- Body of a rod-type electric cylinder. It joins the front flange to the rear plate and guides the carriage between them.
- Datum: front end face, on the rod's axis. The rear plate sits at 240 mm.
- Both plates: four M4 screws on a 34 mm square. The rear plate is also set by two 3 mm dowels at (23, −15.5) and (−23, 15.5).
- A bush of 34.97 mm on the front flange centres in the front end.
- Carriage: a 34.92 mm ring and two side pads, 50.82 mm over their outer faces and 24.82 high. It slides 204 mm and must not turn; its ring presses with up to 240 N. The flange of its ball nut, 40 mm wide and 24 high, must pass too.
- Two 4 mm round magnetic switches lie along the top, adjustable, close to a 34 mm ring magnet on the carriage.
- Bracket screws on a 47.14 mm square need room for their ends behind the flange.
- An M10 × 1 breather goes underneath, at 228 mm.
- Thrust 1,130 N both ways. Outside at most 60 mm square. 1,000 a year.

The section is the same all along, and 1,000 pieces use 240 m a year, so I have it extruded in 6063-T6 and sawn. Die tolerance is too coarse for sliding fits, so bore and channels are broached together: 35 mm round, and 51 × 25 mm across the channels. That leaves the ring 0.08 mm of play and the pads 0.18.

The outside is 56 mm square, with 2.5 mm of wall beside the channels. Each corner steps back 9.5 mm, which clears the bracket screws. The M4 holes run through as 3.3 mm ports in the profile, so only their ends are tapped, 11 mm deep.

Two 4.4 mm slots with 3.4 mm necks hold the switches, with about 1.8 mm of metal between slot and bore. Four voids beside the slots and underneath save weight. The breather's hole goes through the solid middle of the floor, between two voids. Both cavity mouths have a 0.5 mm lead-in.

The part in CadQuery (millimetres):

```python
"""Barrel."""

import cadquery as cq

EDGE = 0.3  # edge break and lead-in
LEAD_IN = 0.5  # at both mouths of the cavity
M4 = 4
TAP_DRILL = {M4: 3.3}
FINE = 1  # pitch of the fine threads
FRAME = 56
BARREL_L = 240
STEP = 18.5  # from the axis to the corner steps
STEP_ROOT_R = 3.5
STEP_EDGE_R = 2
BORE_D = 35  # bore and channels are broached to H8 in one pull
CHANNEL_W = 51  # side channels for the nut's flange and the guide pads
CHANNEL_H = 25
CHANNEL_R = 1.5
DIE_R = 0.5
SKIN = 2.5
VOID_FLOOR = 20  # lightening voids above and below the bore
VOID_INNER = 7.5
VOID_R = 2
PORT_SQUARE = 34
PORT_TAP = 11
GROOVE_PITCH = 6  # two C-slots for 4 mm round cylinder switches
GROOVE_D = 4.4
GROOVE_NECK = 3.4
GROOVE_Y = 21.3
RIB_Y = 24.5
NOTCH_W = GROOVE_PITCH + GROOVE_NECK
DOWEL_D = 3  # two dowels set the rear plate on the bore's axis
DOWEL_AT = (23, -15.5)
DOWEL_DEPTH = 7
BREATHER = 10  # filter plug underneath; with it out and the rod extended, the ball screw is greased through its hole
BREATHER_TAP = 8
BREATHER_AT = 228


def corners(square):
    return [(sx * square / 2, sy * square / 2) for sx, sy in ((1, 1), (-1, 1), (-1, -1), (1, -1))]


GROOVES = [(side * GROOVE_PITCH / 2, GROOVE_Y) for side in (-1, 1)]
DOWELS = [(side * DOWEL_AT[0], side * DOWEL_AT[1]) for side in (-1, 1)]


def round_step(d, z0, z1, at=((0, 0),)):
    """A cylinder from z0 to z1 at each point."""
    return cq.Workplane("XY", origin=(0, 0, z0)).pushPoints(at).circle(d / 2).extrude(z1 - z0)


def stepped_square(size, step, root_r, edge_r):
    """A square whose corners are stepped back to clear the NEMA screws."""
    inside = cq.selectors.BoxSelector((-step - 0.01, -step - 0.01, -1), (step + 0.01, step + 0.01, BARREL_L + 1))
    return (
        cq.Workplane("XY")
        .rect(size, 2 * step)
        .extrude(BARREL_L)
        .union(cq.Workplane("XY").rect(2 * step, size).extrude(BARREL_L))
        .edges("|Z")
        .edges(inside)
        .fillet(root_r)
        .edges("|Z")
        .filter(lambda e: max(abs(e.Center().x), abs(e.Center().y)) > size / 2 - 0.01)
        .fillet(edge_r)
    )


# bore and channels
cavity = (
    cq.Workplane("XY")
    .rect(CHANNEL_W, CHANNEL_H)
    .extrude(BARREL_L)
    .union(round_step(BORE_D, 0, BARREL_L))
    .edges("|Z")
    .fillet(CHANNEL_R)
)
mouths = cq.selectors.BoxSelector(
    (-CHANNEL_W / 2 - 0.1, -BORE_D / 2 - 0.1, -1),
    (CHANNEL_W / 2 + 0.1, BORE_D / 2 + 0.1, BARREL_L + 1),
)
barrel = (
    stepped_square(FRAME, STEP, STEP_ROOT_R, STEP_EDGE_R)
    .cut(cavity)
    .faces("<Z or >Z")
    .edges(mouths)
    .chamfer(LEAD_IN)
)

# switch grooves
notch = (
    cq.Workplane("XY")
    .center(0, RIB_Y)
    .rect(NOTCH_W, FRAME, centered=(True, False))
    .extrude(BARREL_L)
)
necks = (
    cq.Workplane("XY")
    .pushPoints(GROOVES)
    .rect(GROOVE_NECK, FRAME, centered=(True, False))
    .extrude(BARREL_L)
)
groove_edges = cq.selectors.BoxSelector(
    (-GROOVE_PITCH, RIB_Y - 0.01, -1), (GROOVE_PITCH, FRAME / 2 + 1, BARREL_L + 1)
)
barrel = (
    barrel.cut(notch)
    .cut(round_step(GROOVE_D, 0, BARREL_L, GROOVES))
    .cut(necks)
    .edges("|Z")
    .edges(groove_edges)
    .fillet(DIE_R)
)

# lightening voids
void_h = FRAME / 2 - SKIN - VOID_FLOOR
void_x = STEP - SKIN
voids = (
    cq.Workplane("XY")
    .rarray(void_x + VOID_INNER, 2 * VOID_FLOOR + void_h, 2, 2)
    .rect(void_x - VOID_INNER, void_h)
    .extrude(BARREL_L)
    .edges("|Z")
    .fillet(VOID_R)
)
barrel = barrel.cut(voids)

# screw ports
barrel = (
    barrel.cut(round_step(TAP_DRILL[M4], 0, BARREL_L, corners(PORT_SQUARE)))
    .cut(round_step(M4, 0, PORT_TAP, corners(PORT_SQUARE)))
    .cut(round_step(M4, BARREL_L - PORT_TAP, BARREL_L, corners(PORT_SQUARE)))
)

# dowel holes
barrel = (
    barrel.cut(round_step(DOWEL_D, BARREL_L - DOWEL_DEPTH, BARREL_L, DOWELS))
    .faces(">Z")
    .edges("%CIRCLE")
    .filter(lambda e: abs(2 * e.radius() - DOWEL_D) < 1e-3)
    .chamfer(EDGE)
)

# breather
underside = cq.Workplane("XZ", origin=(0, -FRAME / 2, BREATHER_AT))
barrel = (
    barrel.cut(underside.circle(BREATHER / 2).extrude(-BREATHER_TAP))
    .cut(underside.circle((BREATHER - FINE) / 2).extrude(-FRAME / 2))
)

result = barrel
```
